- Carries 16 m³/h of water from a pump back to an outlet in the lid of a pool cleaner. It is fixed to the lid and swings up with it.
- Datum: the top of the pump's housing, on the pump's axis. The housing is a ring of 73 mm bore that stays behind when the lid opens.
- Outlet: in the lid, 164 mm behind the axis, 86 x 52 mm.
- Lid: its outer surface lies 50.5 mm above the datum at 132 mm behind the axis. Its underside lies 2.5 mm below that, and 5.1 mm where a panel is let in.
- Screw bosses on the lid, 7.4 mm across: x = ±37, 52 and 123 mm behind the axis, ending 17 mm below the lid's surface.
- Below: the grip of a sprung filter basket, top 3.5 mm above the datum, pushes up with 15 N.
- A ledge crosses 200 mm behind the axis, its top about 20 mm above the datum, and the duct must swing past it. The lid's hinge lies 212 mm behind the axis and 2 mm below the datum.
- Chlorinated water. 20,000 a year.

The lid can serve as the duct's ceiling, so I need only an open trough. That moulds in one pull, and it can be wiped clean if it is taken off. It is out of the sun, so ABS will do.

The trough is 97 mm wide with 2.5 mm walls, and its upper edge follows the lid's underside 0.2 mm below it. The small leak there stays inside the robot.

At the front a short collar with a 73 mm bore stands 0.5 mm above the pump's housing. The two meet without a seal and part freely when the lid lifts.

The tail slopes up over its lowest 16 mm. This turns the water toward the outlet and takes off the corner that would catch the ledge.

Four hollow towers rise from the floor to the ends of the lid's bosses, and the screws go in from below. The flat floor presses on the basket's grip and holds it down on its springs.

The part in build123d (millimetres):

```python
"""Duct. Takes the pump's water under the lid to the outlet. y runs to the rear and z up; the brief's datum lies at (0, -47, 196.5)."""

from functools import cache
from math import radians, tan
from build123d import *

WALL = 2.5
DRAFT = 0.7
LEAN = tan(radians(DRAFT))
SEAM = 0.3  # gap between neighbouring covers
LIE = 0.1  # gap under a cover that lies in a rebate
SMALL = 2.9
MEDIUM = 3.5
LARGE = 4.2
CLEAR = {SMALL: 3.3, MEDIUM: 3.9, LARGE: 4.6}
WIDEST_Y = -5
TOP = [(-215, 188, 6, 0.6), (-155, 210, 14, 0.7), (-95, 221, 20, 0.9), (-35, 232, 29, 0.3), (25, 244, 38, -0.2), (85, 247, 37, -0.2), (145, 224, 15, 0), (205, 183, -6, 0)]
PANEL = [(0, -176), (56, -171), (86, -153), (100, -123), (99, -90), (89, -51), (72, -6), (51, 42), (31, 67), (0, 76)]
LEDGE = WALL + LIE
SEAT_DOWN = 13
COWL_L = 31
DUCT_SCREWS = [(37, 5), (37, 76)]
DUCT_Z, DUCT_HALF, DUCT_FRONT, DUCT_REAR, DUCT_TAIL, TOWER_DOWN = 200, 48.5, -90, 148, 10, 17
PUMP_Y = -47
IMPELLER_D = 70
SHROUD_D = IMPELLER_D + 3


def both(points):
    """Points on the left, and their twins on the right."""
    return [(s * x, y) for x, y in points for s in (1, -1)]


def peg(d, z0, z1, at=(0, 0), lean=LEAN):
    """A round boss or core pin: d across at z0, drafted toward z1."""
    plane = Plane((*at, z0), x_dir=(1, 0, 0), z_dir=(0, 0, 1 if z1 > z0 else -1))
    h = abs(z1 - z0)
    return Solid.make_cone(d / 2, d / 2 - lean * h, h, plane) if lean else Solid.make_cylinder(d / 2, h, plane)


def rod(d, z0, z1, at=(0, 0)):
    return peg(d, z0, z1, at, 0)


def post(d, z0, z1, at=(0, 0)):
    """A boss that is d across at its tip z0 and grows toward its root z1."""
    return peg(d, z0, z1, at, -LEAN)


def quarter(x, y0, y1, full, z):
    """A full, rounded corner from (0, y0) to (x, y1)."""
    return Edge.make_bezier((0, y0, z), (x * full, y0, z), (x, y1 + (y0 - y1) * full, z), (x, y1, z))


def plan(z, half, front, rear, front_full, rear_full, nose=None, tail=None):
    """A closed, symmetric outline; nose and tail are the lengths of its rounded ends."""
    y0, y1 = (front + nose, rear - tail) if nose else (WIDEST_Y, WIDEST_Y)
    edges = []
    for x in (half, -half):
        edges += [quarter(x, front, y0, front_full, z), quarter(x, rear, y1, rear_full, z)]
        if y1 > y0 + 0.01:
            edges.append(Edge.make_line((x, y0, z), (x, y1, z)))
    return Wire(edges)


def prism(wire, height=200):
    return Solid.extrude(Face(wire), (0, 0, height))


def bow(half, y0, y1, flat):
    """Control points (x, y) of a curve from y1 at both ends to y0 in the middle; flat is its share of the fourth power."""
    return [(half * k / 2, y0 + (y1 - y0) * ((1 - flat) * a + flat * b)) for k, a, b in zip(range(-2, 3), (1, 0, -1 / 3, 0, 1), (1, -1, 1, -1, 1))]


@cache
def skin():
    sections, reach = [], 180
    for y, crown, drop, flat in TOP:
        square, fourth = (1 - flat) * (reach / 160) ** 2, flat * (reach / 160) ** 4
        points = [(x, y, z) for x, z in bow(reach, crown, crown - drop * (square + fourth), fourth / (square + fourth))]
        sides = Wire.make_polygon([points[-1], (reach, y, 60), (-reach, y, 60), points[0]], close=False)
        sections.append(Wire([Edge.make_bezier(*points), *sides.edges()]))
    return Solid.make_loft(sections)


def under(depth):
    """All that lies more than depth below the top."""
    return Pos(0, 0, -depth) * skin()


@cache
def top_at(x, y):
    """The point of the top over (x, y), and its normal."""
    return max(skin().find_intersection_points(Axis((x, y, 0), (0, 0, 1))), key=lambda hit: hit[0].Z)


def top_z(x, y):
    return round(top_at(x, y)[0].Z, 1)


def panel_field(grow):
    loop = [Vector(x, y, 120) for x, y in PANEL + [(-x, y) for x, y in PANEL[-2:0:-1]]]
    ways = [((b - a).normalized() + (c - b).normalized()).normalized() for a, b, c in zip(loop[-1:] + loop, loop, loop[1:] + loop[:1])]
    return prism(Wire([Edge.make_spline([p + Vector(w.Y, -w.X) * grow for p, w in zip(loop, ways)], periodic=True)]))


def seat_z(at, down=SEAT_DOWN):
    return top_z(*at) - down


def lid_room(depth=WALL):
    """What lies under the lid, which is sunk where the centre panel lies in it."""
    return under(depth) - (panel_field(SEAM + depth) - under(LEDGE + depth))


def duct_seat(at):
    return seat_z(at, TOWER_DOWN)


def trough(inset):
    """Its tail slopes up, which turns the water to the outlet and lets the lid swing past the shell's ledge."""
    rows = ((DUCT_Z + inset, inset + 0.6, DUCT_TAIL - 0.45 * inset), (DUCT_Z + 16 + 0.3 * inset, inset + 0.3, 0), (DUCT_Z + 60 + inset, inset - 0.4, 0))
    return Solid.make_loft([plan(z, DUCT_HALF - k, DUCT_FRONT + k, DUCT_REAR - k - short, 0.56, 0.64, 47 - k, COWL_L - k) for z, k, short in rows], True)


towers = both(DUCT_SCREWS)
with BuildPart() as part:
    add(trough(0))
    add(trough(WALL), mode=Mode.SUBTRACT)
    add(lid_room(WALL + 0.2), mode=Mode.INTERSECT)
    add([post(11.6, duct_seat(p), DUCT_Z + 1, p) for p in towers] + [peg(SHROUD_D + 5, DUCT_Z + 1, DUCT_Z - 3, (0, PUMP_Y))])
    add([s for p in towers for s in (post(7.4, duct_seat(p) - WALL, DUCT_Z - 1, p), rod(CLEAR[MEDIUM], DUCT_Z, 250, p))], mode=Mode.SUBTRACT)
    add(peg(SHROUD_D, DUCT_Z + 4, DUCT_Z - 4, (0, PUMP_Y)), mode=Mode.SUBTRACT)

result = part.part
```
